Two wheels and a bevel pinion have to turn as one in a floor robot's turret. Please design the axle that joins them.

Zero is the middle between the wheels. Their centres are at ±16 mm, and each hub has a blind bore of 2.95 mm from ±11.6 to ±19.0 mm, which should stop on the axle's end. Half-round plastic bearings, 3.2 mm across, hold the axle from 9.9 to 11.3 mm on each side.

The pinion goes on from the plus end. Its bore is 3.35 mm, its nose must stop at 4.0 mm, and its back is at 9.5 mm. It must pass the wheel's seat without scraping. Within 2.45 mm of the middle, a screw head hangs 2.2 mm above the axle's centre.

A hand on the robot can put 50 N on each wheel. A stalled motor gives 100 mN m. Floors may be damp. 100,000 a year.

I start from 3 mm wire. With 50 N at a wheel, 5.4 mm outside the middle of its bearing, the bending moment is 270 N mm and the stress 102 MPa, which soft steel carries.

The wire is 38 mm long, so its ends meet the floors of both hub bores and set the track without a gauge. The ends are chamfered 0.3 mm to enter the bores.

The pinion needs a stop and a larger seat. A 5 mm collar from 3 to 4 mm stops its nose and clears the screw head. Behind it the seat is 3.4 mm across up to 8.8 mm, then runs down to the wire in a short cone before the bearing. As the seat is larger than the wheel's, the pinion slides freely until the last 5 mm.

Collar and seat together take only about 3 mm of extra wire, so they can be upset cold; turning from 5 mm bar would cut away most of it. Straight knurls are rolled on afterwards to carry the torque, and nickel plating keeps off rust.

The part in FreeCAD (millimetres):

```python
"""Drive axle."""

import FreeCAD as App
import Part
from FreeCAD import Vector

LEAD_IN = 0.3
HUB_L = 8.8
HUB_WALL = 1.4
TRACK = 32
AXLE_D = 3
AXLE_END = (TRACK + HUB_L) / 2 - HUB_WALL  # each end stops on the floor of its hub's bore
SEAT_D, SEAT_TO, SEAT_CONE, AXLE_COLLAR_D, AXLE_COLLAR_T = 3.4, 8.8, 0.5, 5, 1  # the pinion passes clear over the wheel's knurl to its seat, and stops on the collar
BEVEL_PINION_NOSE = 4


def turned(*corners):
    """A solid of revolution about Z, from its (r, z) corners."""
    points = [Vector(r, 0, z) for r, z in corners]
    profile = Part.Face(Part.makePolygon(points + points[:1]))
    return profile.revolve(Vector(0, 0, 0), Vector(0, 0, 1), 360)


def axle_outline(middle, end):
    """Plain wire with chamfered ends, and between them the corners of what is upset."""
    r = AXLE_D / 2
    return [(0, -AXLE_END), (r - LEAD_IN, -AXLE_END), (r, LEAD_IN - AXLE_END), *middle, (r, end - LEAD_IN), (r - LEAD_IN, end), (0, end)]


AXLE_COLLAR_FROM = BEVEL_PINION_NOSE - AXLE_COLLAR_T
AXLE_UPSET = [(AXLE_D / 2, AXLE_COLLAR_FROM), (AXLE_COLLAR_D / 2, AXLE_COLLAR_FROM), (AXLE_COLLAR_D / 2, BEVEL_PINION_NOSE),
              (SEAT_D / 2, BEVEL_PINION_NOSE), (SEAT_D / 2, SEAT_TO), (AXLE_D / 2, SEAT_TO + SEAT_CONE)]

result = turned(*axle_outline(AXLE_UPSET, AXLE_END))
Part.show(result)
```
